A satellite aerial stands on a thin mast above a drone's electronics cover, and this piece holds the mast to the roof. The roof's outer face is the datum. There the cover is 10 mm thick, with a 10.4 mm hole. Round the hole is an O-ring groove, 20.4 mm in outside diameter.

The mast is an aluminium tube, 10 mm outside and 6 mm inside, 460 mm long. A 2.5 mm aerial cable runs down through it into the cover. Mast and aerial weigh 0.12 kg, centred 350 mm up, and a drifting landing pushes them sideways at half a g. Rain must not get in. The underside of the roof can be reached before the cover is fitted. Build 120 a year.

Everything here is round and on one axis: tube, seal, hole and cable. So the part is turned in one piece from 6061-T6.

A 24 mm flange covers the O-ring groove with 1.8 mm to spare all round. Below it an M10 x 1 stem, 19 mm long, passes through the 10 mm roof and leaves 9 mm for a thin nut. A relief under the flange lets the thread run out, so the flange pulls down flat.

The mast is glued 18 mm deep in a 10.1 mm bore and rests on a floor 4 mm above the roof. A 5 mm hole carries the cable on through the stem.

The landing gives 0.12 x 4.9 x 0.35 = 0.2 N m. At the relief, 8.6 mm outside and 5 inside, that is about 4 MPa. The top of the flange body tapers toward the mast.

The part in build123d (millimetres):

```python
"""Mast base."""

from build123d import *

LEAD = 0.5  # lead-in of bores and spigots
SLIP = 0.1
MAST_D = 10
MAST_BASE, MAST_TAPER, MAST_GRIP, MAST_STEM, MAST_RELIEF, MAST_WAY = (24, 22), (4, 8), 18, 19, (8.6, 2), 5


def section(*points):
    """A half section (radius, height), to be revolved about z."""
    with BuildSketch(Plane.XZ) as s:
        Polygon(*points, align=None)
    return s.sketch


(d, h), (neck, w), bore, way = MAST_BASE, MAST_RELIEF, (MAST_D + SLIP) / 2, MAST_WAY / 2
with BuildPart() as p:
    revolve(section((way, -MAST_STEM), (4.2, -MAST_STEM), (5, 0.8 - MAST_STEM), (5, -w), (neck / 2, -w), (neck / 2, 0), (d / 2, 0), (d / 2, h - MAST_TAPER[1]),
                    (d / 2 - MAST_TAPER[0], h), (bore + LEAD, h), (bore, h - LEAD), (bore, h - MAST_GRIP), (way, h - MAST_GRIP)), Axis.Z)

result = p.part
```
